Upper cover of a palm-sized camera quadcopter, 100,000 a year. Origin on the floor under its centre; x left, y rearward, z up.

- Lower shell's rim: z 17, y -27.5 to 29.2; 29.2 wide at y ±10.4, 24.4 at y 0. At the nose two ribs rise from it to z 18.35, at x ±7.15 to ±8.45, y -27.4 to -26.3.
- Four arms cross it at 37.5° to x, 9.3 wide, 3.5 high, toward (±31.5, ±30).
- Flight board: top z 17.0. Screw holes through shell and board at (6.7, 24.4) and (-7.6, -16.8), head seats z 15.5. Contacts at (-4.1, 24.4) push it up with 2.4 N.
- Wi-Fi board: top z 19.6, loose on posts.
- Barometer: (8, 0), top z 17.95, under 3 mm foam squeezed 0.45.
- Spine on top: seat z 22.6, half width 3.7 at y -11.6, 7.65 at y 27.5; 1.4 mm pegs at y -8.5, 6.7, 22.6. Behind y 27 it comes down to z 17 and closes the tail.
- Lens trim: radius 6.35 about z 18.6; seat z 21.4, 1.4 mm peg at y -16.4.
- Lamps under (±9.2, -20.4).
- Rear propellers' wash should cool the inside.

Besides covering the craft, this piece has to hold down nearly everything under it. It is an ABS moulding with a 1.0 mm skin, and its sides lean inward by about 10°.

A long opening takes spine and trim. Three bridges, 1.0 mm thick, cross it under the spine and have 1.6 mm holes for its pegs.

Two bosses stand on the flight board and clamp it; a 1.4 x 5 screw enters each by 3.5 mm. The rear boss is on one side of the battery contacts, so a peg at (-8.9, 23.9) backs the board on the other side. Two more pegs stop 0.1 mm above the Wi-Fi board. Two ribs end at 17.95 + 3.0 - 0.45 = 20.5 mm and press the barometer's foam.

The arches clear the arms by 0.2 mm. Two notches in the rear faces, about 2.5 x 2 mm, let the wash in. Each lamp gets a window opening. The right-hand window's flange, under the skin, reaches back to y -18.2, where its corner would run 0.16 mm into a round front boss. That boss therefore has a flat in front, from the flange down to the boss's lower end, which clears the flange by 0.1 mm and lets the window in from below. At the flat the wall beside the screw's hole is 0.7 mm thick, against 1.0 mm elsewhere.

The model, in build123d:

```python
"""Canopy."""

import functools
import math
from build123d import *

WALL, SKIN = 0.9, 1.0  # of the frame and its arms; of the covers
DRAFT, SHUT_OFF = 1.0, 3.0  # of walls; of the edges of openings at which the mould's halves shut on each other
SEAM = 17.0  # lower shell below, covers and canopy above
ARC = "arc"  # marks a point of a plan that an arc passes through
MOTOR_X, MOTOR_Y = 31.5, 30.0
ROTORS = [("front left", 1, -1, -1, 45), ("front right", -1, -1, 1, -45), ("rear right", -1, 1, -1, 45), ("rear left", 1, 1, 1, -52)]
ARM_ANGLE = 37.5
ARM = [(-27, 5.0, 3.55, 3.0), (-21, 4.6, 3.45, 2.9), (-15, 4.15, 3.3, 2.75), (-10, 3.8, 3.15, 2.65), (-7, 3.7, 3.15, 2.85), (-4.8, 3.85, 3.5, 3.4), (-2.4, 4.2, 4.6, 4.5)]
ARM_ROOT = 11.3  # the cover ends here, under the canopy
PILOT = 1.1
BOSS_D = 3.0
BODY_SCREW_L = 5
SCREW_SEAT = 15.5
BOSS_TOP = 16.2
TIP_ROOM = 0.5
BODY_SCREWS = [(6.7, 24.4), (-7.6, -16.8)]  # driven from below; the front one lies above the battery
CORNER = 1.2  # of the tail, its hood and the canopy, seen from above
CANOPY = [(8.7, -27.7), (12.3, -25.4), (14.8, -10.3), (12.4, 0, ARC), (14.8, 10.3), (12.7, 26.3), (7.4, 29.4)]
HORN_STEP = (8.6, -26.2, 18.5)  # the nose is stepped up within this x and ahead of this y, to this z
CANOPY_LEAN, CANOPY_BEVEL = 0.17, 0.7
CANOPY_CROWN = (16, ((-30, 22.1, 19.6), (-22, 23.4, 20.3), (-14, 24.6, 20.7), (-6, 25.2, 20.8), (4, 24.9, 20.8), (16, 24.2, 20.9), (31, 23.4, 20.8)))
SPINE = [(0, -12.8, ARC), (3.7, -11.6), (7.65, 27.5), (7.25, 33.7), (0, 34.9, ARC)]
SPINE_SEAT = 22.6
BRIDGES = [(-10.2, -6.8), (5.0, 8.4), (20.6, 24.6)]  # under the spine
PEG_D, CEMENT = 1.4, 0.1  # the gap all round what is cemented
WIFI_HOLDS, BOARD_HOLD = [(4.2, -8.3), (-4.2, 7.6)], (-8.9, 23.9)  # pegs that keep the Wi-Fi board down and back the battery contacts
INLET = ((8.9, 11.3), 19.0)
BARREL_CUFF = -23.0
BARREL_SLOT = [(6.5, -29), (6.5, BARREL_CUFF), (3.6, -11.0)]
BARREL_FLARE = [(9.0, -29), (7.8, BARREL_CUFF), (3.65, -11.0)]
TRIM_SEAT = 21.4
TRIM_PEG_Y = -16.4
FRONT_LAMP = (9.2, -20.4)
FRONT_WINDOW = [(-1.7, -1.7), (1.5, -0.7), (1.8, 1.6), (-1.8, 0.9)]
FRONT_WINDOW_SEAT = 21.0
FRONT_FLANGE_END = -18.2  # the front windows' flanges reach back to this y
BOARD_Z = BOSS_TOP
BOARD_T = 0.8
BOARD_TOP = BOARD_Z + BOARD_T
WIFI_Z = 19.0
WIFI_T = 0.6


def plan(half, z, inset=0.0):
    """A level face that is symmetric about x = 0, from its half at +x; inset moves every side inward."""
    ring = [*half, *((-p[0], *p[1:]) for p in reversed(half) if p[0])]
    spots = [Vector(p[0], p[1], z) for p in ring]
    inward = [Vector(0, 0, 1).cross(b - a).normalized() for a, b in zip(spots, spots[1:] + spots[:1])]
    spots = [p + (inward[i - 1] + inward[i]) * (inset / (1 + inward[i - 1].dot(inward[i]))) for i, p in enumerate(spots)]
    edges = []
    for i, point in enumerate(ring):
        after = (i + 1) % len(ring)
        if ARC in point:
            edges.append(Edge.make_three_point_arc(spots[i - 1], spots[i], spots[after]))
        elif ARC not in ring[after]:
            edges.append(Edge.make_line(spots[i], spots[after]))
    return Face(Wire(edges))


def drafted(half, z0, z1, inset=0.0, lean=math.tan(math.radians(DRAFT))):
    """The plan from z0 to z1; its sides lean inward on the way."""
    if lean < 0:
        z0, z1, inset, lean = z1, z0, inset + lean * abs(z1 - z0), -lean
    with BuildPart() as body:
        outline = plan(half, z0, inset)
        extrude(outline if z1 > z0 else -outline, abs(z1 - z0), taper=math.degrees(math.atan(lean)))
    return body.part


def block(x, y, z, draft=0.0):
    """A box between pairs of coordinates; with draft it narrows from the first z to the second."""
    with BuildPart() as body:
        with BuildSketch(Plane.XY.offset(z[0])):
            with Locations((sum(x) / 2, sum(y) / 2)):
                Rectangle(abs(x[1] - x[0]), abs(y[1] - y[0]))
        extrude(amount=z[1] - z[0], taper=draft)
    return body.part


def shut_off(x, y, z):
    """A box that lies between the pairs of coordinates at the second z, and widens from there by the lean of a shut-off."""
    grow = abs(z[1] - z[0]) * math.tan(math.radians(SHUT_OFF))
    return block(*((min(pair) - grow, max(pair) + grow) for pair in (x, y)), z, SHUT_OFF)


def peg(at, d, z0, z1, draft=0.0):
    """A round pin or hole, d across at z0; with draft it narrows toward z1."""
    base = Plane((*at, z0), z_dir=(0, 0, z1 - z0))
    high = abs(z1 - z0)
    return Solid.make_cone(d / 2, d / 2 - high * math.tan(math.radians(draft)), high, base) if draft else Solid.make_cylinder(d / 2, high, base)


def both(half):
    return (-half, half)


@functools.cache
def crown(shape, drop=0.0):
    """All that lies under a doubly curved roof."""
    reach, rows = shape
    with BuildPart() as body:
        for y, middle, side in rows:
            with BuildSketch(Plane.XZ.offset(-y)):
                with BuildLine():
                    ThreePointArc((reach, side - drop), (0, middle - drop), (-reach, side - drop))
                    Polyline((-reach, side - drop), (-reach, 12), (reach, 12), (reach, side - drop))
                make_face()
        loft()
    return body.part


def roof_edges(part):
    """The edges round a body's highest face."""
    return max(part.faces(), key=lambda face: face.center().Z).edges()


def upright_edges(part):
    return part.edges().filter_by(lambda edge: abs((edge % 0.5).Z) > 0.9)


def limb_place(side, end):
    return Location((side * MOTOR_X, end * MOTOR_Y, 0), (0, 0, math.degrees(math.atan2(end * math.sin(math.radians(ARM_ANGLE)), side * math.cos(math.radians(ARM_ANGLE))))))


LIMBS = [limb_place(side, end) for _, side, end, _, _ in ROTORS]


@functools.cache
def arm(way, wall=0.0):
    """The arm above (way 1) or below (-1) the seam; with a wall, the room in it, which runs past the seam."""
    with BuildPart() as body:
        for x, half, high, deep in ARM:
            w, base = half - wall, SEAM - way * (0.3 if wall else 0)
            top = base + (SEAM + way * ((high if way > 0 else deep) - wall) - base) * 16 / 15
            with BuildSketch(Plane.YZ.offset(x - (0.2 if wall and x == ARM[0][0] else 0))):
                with BuildLine():
                    Bezier((w, base), (0.96 * w, top), (0.75 * w, top), (-0.75 * w, top), (-0.96 * w, top), (-w, base))
                    Line((-w, base), (w, base))
                make_face()
        loft()
    return body.part


@functools.cache
def canopy_body(wall=0.0):
    below = 0.5 if wall else 0
    with BuildPart() as body:
        add(drafted(CANOPY, SEAM - below, 27, wall - below * CANOPY_LEAN, CANOPY_LEAN))
        if not wall:
            fillet(upright_edges(body.part), CORNER)
        add(crown(CANOPY_CROWN, wall * 1.05), mode=Mode.INTERSECT)
        if not wall:
            chamfer(roof_edges(body.part), CANOPY_BEVEL)
    return body.part


def barrel_slot(grow=0.0):
    """The valley in which the barrel lies; its sides open out toward the top."""
    with BuildPart() as cut:
        loft([plan(BARREL_SLOT, SEAM - 1, -grow), plan(BARREL_SLOT, 20.8, -grow - 0.05), plan(BARREL_FLARE, 25.8, -grow - 0.05)], ruled=True)
    return cut.part


def spine_slot(z0=SEAM - 1):
    return drafted([*SPINE[:-2], (SPINE[-3][0] + 0.01, 31)], z0, 27, -0.02 - 0.01 * (z0 - SEAM + 1), -0.01)


def under_valley():
    """Behind the trim's cuff the valley's walls end above the board."""
    return shut_off(both(12), (BARREL_CUFF + 0.2, -5), (10, TRIM_SEAT - SKIN))


def arches():
    """The ways for the four arm covers through the canopy's skirt."""
    with BuildPart() as cut:
        with Locations(*LIMBS):
            add(arm(1, -0.2))
        add(block(both(ARM_ROOT - 0.15), both(40), (10, 30)), mode=Mode.SUBTRACT)
    return cut.part


def horn_step():
    return block(both(HORN_STEP[0]), (-30, HORN_STEP[1]), (SEAM - 1, HORN_STEP[2]))


def inlets():
    """Notches in the canopy's two rear faces."""
    x, top = INLET
    return [block((side * x[0], side * x[1]), (25.2, 30), (SEAM - 1, top), SHUT_OFF) for side in (1, -1)]


def front_window_plug(z0, z1, grow=0.0):
    with BuildPart() as plug:
        with BuildSketch(Plane((*FRONT_LAMP, z0))) as pane:
            Polygon(*FRONT_WINDOW, align=None)
            fillet(pane.vertices(), 0.5)
            offset(amount=grow)
        extrude(amount=z1 - z0)
    return plug.part


SPINE_PEGS = [(0, sum(y) / 2) for y in BRIDGES]
BARO_AT = (8.0, 0)
BARO_SIZE = (2.0, 2.5, 0.95)
FOAM_SIZE = (3.8, 4.6, 3.0)
FOAM_SQUEEZE = 0.45
FOAM_SEAT = BOARD_TOP + BARO_SIZE[2] + FOAM_SIZE[2] - FOAM_SQUEEZE  # the open-cell foam hangs in the canopy, which presses its dry face onto the sensor's port

with BuildPart() as canopy:
    with BuildPart():  # what hangs inside
        add(barrel_slot(SKIN))
        add(under_valley(), mode=Mode.SUBTRACT)
        add(block(both(12), (TRIM_PEG_Y + 1.6, -5), (10, 30)), mode=Mode.SUBTRACT)
        add(block(both(12), both(30), (10, SEAM)), mode=Mode.SUBTRACT)
        for y in BRIDGES:
            add(block(both(9 if y[0] > 10 else 6.8 + 0.1 * y[0]), y, (27, SPINE_SEAT - SKIN), DRAFT / 2))
        pad = front_window_plug(FRONT_WINDOW_SEAT, 25, 0.8)
        add([pad, pad.mirror(Plane.YZ)])
        for x in both(1.05):  # two ribs carry the barometer's foam
            add(block([BARO_AT[0] + x + way for way in both(WALL / 2 + 0.06)], [BARO_AT[1] + y for y in both(FOAM_SIZE[1] / 2)], (25, FOAM_SEAT), DRAFT * 0.7))
        add(canopy_body(SKIN / 2), mode=Mode.INTERSECT)
        add(block(both(20), both(40), (10, SEAM)), mode=Mode.SUBTRACT)
    add(canopy_body() - canopy_body(SKIN))
    with BuildPart(mode=Mode.SUBTRACT):  # the opening for spine and barrel, which the bridges cross
        add([spine_slot(), barrel_slot()])
        for y in BRIDGES:
            add(block(both(12), (y[0] + 0.1, y[1] - 0.1), (10, SPINE_SEAT)), mode=Mode.SUBTRACT)
        add(block(both(12), (TRIM_PEG_Y - 1.6, TRIM_PEG_Y + 1.6), (10, TRIM_SEAT)), mode=Mode.SUBTRACT)
    add([arches(), horn_step(), *inlets()], mode=Mode.SUBTRACT)
    pane = front_window_plug(FRONT_WINDOW_SEAT - 1, 26)
    add([pane, pane.mirror(Plane.YZ)], mode=Mode.SUBTRACT)
    for at, top in zip(BODY_SCREWS, (SPINE_SEAT, SPINE_SEAT + 0.25)):
        add(peg(at, BOSS_D + 0.2, top, BOARD_TOP, 0.7))
        add(peg(at, PILOT, BOARD_TOP, SCREW_SEAT + BODY_SCREW_L + TIP_ROOM), mode=Mode.SUBTRACT)
    # a flat on the front boss lets the right-hand window's flange past from below
    add(block([BODY_SCREWS[1][0] + x for x in (-1.4, 1.0)], (FRONT_FLANGE_END - 0.3, FRONT_FLANGE_END + 0.15), (BOARD_TOP - 1, FRONT_WINDOW_SEAT), DRAFT / 2), mode=Mode.SUBTRACT)
    add([peg(at, PEG_D, SPINE_SEAT - SKIN + 0.2, WIFI_Z + WIFI_T + 0.1, DRAFT) for at in WIFI_HOLDS])
    add(peg(BOARD_HOLD, PEG_D + 0.2, SPINE_SEAT - 0.3, BOARD_TOP, DRAFT))
    for at in [*SPINE_PEGS, (0, TRIM_PEG_Y)]:
        add(peg(at, PEG_D + 2 * CEMENT, 19, 24), mode=Mode.SUBTRACT)

result = canopy.part
```
